- Guides the turning field of a three-phase, two-pole, 4 kW motor at 50 Hz.
- Rotor: 87.2 across and 110 long, and it can come 0.1 off centre.
- Frame: aluminium, bore 165 H7 (165.00 to 165.04), with a shoulder of 164 at one end. The core must stay tight in it up to 130 °C and pass on 40 N m at starting.
- Winding: 864 conductors in all, each of two 0.95 mm wires, laid in from the bore. Copper should fill less than half of the room.
- 4,000 needed each year.

The tight spot is the fit. Aluminium outgrows steel by about 0.18 mm on 165 when both warm by 110 degrees, so the core is made 165.26 ± 0.02 and shrunk in. A core of 165.2 would keep a little grip at 130 °C in a bore of nominal size, but in one of 165.04 it would have 0.02 of play. At 165.26 ± 0.02, at worst 0.24 - 0.04 - 0.18 = 0.02 of grip is left at 130 °C, enough for several times the 40 N m. The tightest pair, 0.28 when cold, stretches the frame to about 71,000 x 0.28 / 165 = 120 MPa, and die-cast aluminium yields at about 160.

It is a stack of stamped 0.5 mm electrical steel, 110 long like the rotor, interlocked in the die. The bore of 88 leaves a 0.4 gap.

There are 24 slots, 15 deep, widening from 6.4 to 10.4 so that the teeth stay 5.5 wide all along. Each slot has about 117 mm² for 36 conductors, 51 mm² of copper, a fill of 0.44. Mouths of 2.6 let the wires in one by one.

Behind the slots 22 of steel remains. Half a pole's flux needs about 12 x 5.5 x 2/π / 2 = 21 at the teeth's density, so teeth and back are loaded alike.

CAD program (CadQuery, mm):

```python
"""Stator core."""

import cadquery as cq

STATOR_D = 165
STATOR_FIT = 0.26  # +/- 0.02; shrunk into the frame, and tight up to 130 C
CORE_Z = 180
CORE_L = 110
STATOR_BORE = 88
SLOTS, SLOT = 24, [(45.5, 3.2), (60.5, 5.2)]  # radius, half width


def slots(rows, count):
    (r0, w0), (r1, w1) = rows
    slot = (
        cq.Workplane("XY", origin=(0, 0, CORE_Z))
        .polyline([(r0, -w0), (r1, -w1), (r1, w1), (r0, w0)])
        .close()
        .extrude(CORE_L)
        .edges("|Z and <X")
        .fillet(0.8 * w0)
        .edges("|Z and >X")
        .fillet(0.7 * w1)
    )
    # mouths, for the wire
    mouth = (
        cq.Workplane("XY", origin=(STATOR_BORE / 2, 0, CORE_Z))
        .rect(5, 2.6)
        .extrude(CORE_L)
    )
    slot = slot.union(mouth)
    return (
        cq.Workplane("XY")
        .polarArray(0, 0, 360, count)
        .eachpoint(lambda loc: slot.val().moved(loc))
    )


core = (
    cq.Workplane("XY", origin=(0, 0, CORE_Z))
    .circle((STATOR_D + STATOR_FIT) / 2)
    .circle(STATOR_BORE / 2)
    .extrude(CORE_L)
    .cut(slots(SLOT, SLOTS))
)

result = core
```
